This part holds the still half of an optical encoder at the rear of a motor. It must stay put for life, at up to 85 °C. Zero is the metal seat it stands on, rearward positive.

The seat is 45 across with a 20 mm pilot hole and M2.5 threads at x = ±19. A hub 12 across turns in the middle from 2 upward. A glass disc, 30 across, has its front face at 9.5 and its track at radius 12.5. On the −y side a lamp (can 4.7, rim 5.4, 5.5 high) shines rearward through a glass mask, 8 × 6 × 0.5, which must lie 0.15 ahead of the disc; a shim under the hub, chosen in steps of 0.05 from the measured heights, sets that gap. The lamp's two leads, 2.54 apart, plug into a circuit board at radius 18. The board is 43 across, with its front face at 13. It has screw holes at radius 18.5, at 45° and 225°, and 1.6 mm locating holes at 135° and 315°. A 6 mm cable with a 6.8 mm ferrule comes in from +y at height 3.5, up to 20 from the axis. Make 50,000 a year.

One moulding in glass-filled PBT replaces several brackets and keeps lamp, mask and board in step. The floor is 2 mm thick, with a pilot of 19.8 for the hole. Plastic creeps under a screw head, so the two fixing holes are 3.9 across and take pressed-in steel bushes that carry the clamping force.

The lamp goes up into a tower from below. The tower's top is at 8.85, which puts the 0.5 mm mask nominally 0.15 ahead of the disc. The mask is glued there after being set to the shaft's axis, so the pilot only has to bring the base near. A second, smaller tower has a slot that holds the lamp's leads under the board's socket.

Four short curved walls, two posts with screw holes and two posts with 1.4 mm pegs carry the board. The floor is cut away 10 mm wide on the +y side for the cable's ferrule. Nothing is undercut along the shaft, so a plain two-plate mould will do.

CAD program (build123d, mm):

```python
"""Encoder base. A floor with a pilot, the tower for lamp and mask, and walls whose posts carry the board. It stays on the motor's rear bracket for good.

z runs rearward from the motor's front flange face, so the metal seat is at z = 65; take 65 off for heights above the seat.
"""

import math
from build123d import *

SMALL_LEAD_IN = 0.3
SEAT_Z = 65
SEAT_HOLE_D = 20
DISC_Z = 74.5
TRACK_R, OPTICAL_GAP = 12.5, 0.15  # 0.1 when hot; the mask lies ahead of the disc, so that a blow on the shaft opens the gap
MASK_T = 0.5
MASK_Z = DISC_Z - OPTICAL_GAP - MASK_T
BOARD_T = 1.6
BOARD_Z = 78
BASE_D, BASE_T, BASE_ID, BASE_PILOT_H, BASE_PLAY, BASE_FLAT_Y = 45, 2, 16, 1.2, 0.2, 19
BASE_WALL_R, BASE_WALLS = 20.3, ((220, 35), (285, 35), (40, 20), (120, 20))  # start and arc; the cable comes in between the short ones
BASE_SCREW_R = 19
BUSH_D = 4
BUSH_GRIP = 0.1
POST_R, POST_D, POST_HOLE, POST_DEPTH, POST_ANGLE = 18.5, 5, 1.8, 9, 45
PEG_D = 1.4
PEG_POST_D = 3
LAMP_D = 4.7
LAMP_RIM_D = 5.4
LAMP_Z = 67.5
LAMP_RIM_T = 0.5
LAMP_PITCH = 2.54
LAMP_LEAD_R = 18
TOWER_W, TOWER_L = 9, 7.6  # it holds the lamp, and carries the mask
GUIDE_W, GUIDE_L, GUIDE_Z, GUIDE_SLOT = 6.4, 4, 73, (3.2, 1)  # its slot keeps those leads under the socket's mouths
DRAFT = 1  # on mouldings
FERRULE_FLANGE_D = 10
ON_FLOOR = (Align.CENTER, Align.CENTER, Align.MIN)


def tan(degrees):
    return math.tan(math.radians(degrees))


def polar(radius, degrees):
    return radius * math.cos(math.radians(degrees)), radius * math.sin(math.radians(degrees))


BASE_SCREWS = [(BASE_SCREW_R, 0), (-BASE_SCREW_R, 0)]
POSTS = [polar(POST_R, POST_ANGLE + turn) for turn in (0, 180)]
PEGS = [polar(POST_R, -POST_ANGLE + turn) for turn in (0, 180)]


def lamp_room():
    """The stepped hole for the lamp, and the way of its leads through the floor of the base and up the guide."""
    floor, step = SEAT_Z + BASE_T, LAMP_Z + LAMP_RIM_T
    with BuildPart() as room:
        with Locations((0, -TRACK_R, step)):
            Cone(LAMP_RIM_D / 2 + 0.3, LAMP_RIM_D / 2 + 0.2, step - SEAT_Z + BASE_PILOT_H, align=(Align.CENTER, Align.CENTER, Align.MAX))
            Cone(LAMP_D / 2 + 0.1, LAMP_D / 2 + 0.02, MASK_Z - step, align=ON_FLOOR)
        with BuildSketch(Plane.XY.offset(SEAT_Z)):
            with Locations((0, -TRACK_R)):
                Rectangle(LAMP_PITCH + 1.5, LAMP_LEAD_R + 1 - TRACK_R, align=(Align.CENTER, Align.MAX))
        extrude(amount=floor - SEAT_Z, taper=DRAFT)
        with BuildSketch(Plane.XY.offset(GUIDE_Z)):
            with Locations((0, -LAMP_LEAD_R)):
                Rectangle(*GUIDE_SLOT)
        extrude(amount=floor - GUIDE_Z, taper=-3 * DRAFT)
    return room.part


floor, lean = SEAT_Z + BASE_T, (BOARD_Z - SEAT_Z - BASE_T) * tan(DRAFT)
with BuildPart() as base:
    with BuildSketch(Plane.XY.offset(floor)):
        Circle(BASE_D / 2)
    extrude(amount=-BASE_T, taper=DRAFT)
    with BuildSketch(Plane.XY.offset(floor)):  # room for the cable's ferrule
        with Locations((0, BASE_FLAT_Y)):
            RectangleRounded(FERRULE_FLANGE_D, FERRULE_FLANGE_D, 1, align=(Align.CENTER, Align.MIN))
    extrude(amount=-BASE_T, mode=Mode.SUBTRACT)
    with Locations((0, 0, SEAT_Z - BASE_PILOT_H)):
        Cylinder((SEAT_HOLE_D - BASE_PLAY) / 2, BASE_PILOT_H, align=ON_FLOOR)
    chamfer(base.faces().sort_by(Axis.Z)[0].edges(), SMALL_LEAD_IN)
    with BuildSketch(Plane.XY.offset(floor)):
        for start, arc in BASE_WALLS:
            SlotArc(CenterArc((0, 0), BASE_WALL_R, start, arc, mode=Mode.PRIVATE), BASE_T)
    extrude(amount=BOARD_Z - floor, taper=DRAFT)
    with Locations(*[(x, y, floor) for x, y in POSTS]):
        Cone(POST_D / 2 + lean, POST_D / 2, BOARD_Z - floor, align=ON_FLOOR)
    with Locations(*[(x, y, floor) for x, y in PEGS]):
        Cone(PEG_POST_D / 2 + lean, PEG_POST_D / 2, BOARD_Z - floor, align=ON_FLOOR)
    with Locations(*[(x, y, BOARD_Z) for x, y in PEGS]):
        Cylinder(PEG_D / 2, BOARD_T, align=ON_FLOOR)
    chamfer(base.faces().filter_by(Axis.Z).group_by(Axis.Z)[-1].edges(), SMALL_LEAD_IN)
    for radius, width, length, top in ((TRACK_R, TOWER_W, TOWER_L, MASK_Z), (LAMP_LEAD_R, GUIDE_W, GUIDE_L, GUIDE_Z)):
        with BuildSketch(Plane.XY.offset(floor)):
            with Locations((0, -radius)):
                RectangleRounded(width, length, 1)
        extrude(amount=top - floor, taper=DRAFT)
    add(lamp_room(), mode=Mode.SUBTRACT)
    with BuildSketch(Plane.XY.offset(floor)):
        Circle(BASE_ID / 2)
    extrude(amount=-BASE_T - BASE_PILOT_H, taper=DRAFT, mode=Mode.SUBTRACT)
    with Locations(*[(x, y, floor) for x, y in BASE_SCREWS]):
        Hole((BUSH_D - BUSH_GRIP) / 2, BASE_T)
    with BuildSketch(Plane.XY.offset(BOARD_Z)):
        with Locations(*POSTS):
            Circle(POST_HOLE / 2)
    extrude(amount=-POST_DEPTH, taper=DRAFT / 2, mode=Mode.SUBTRACT)

result = base.part
```
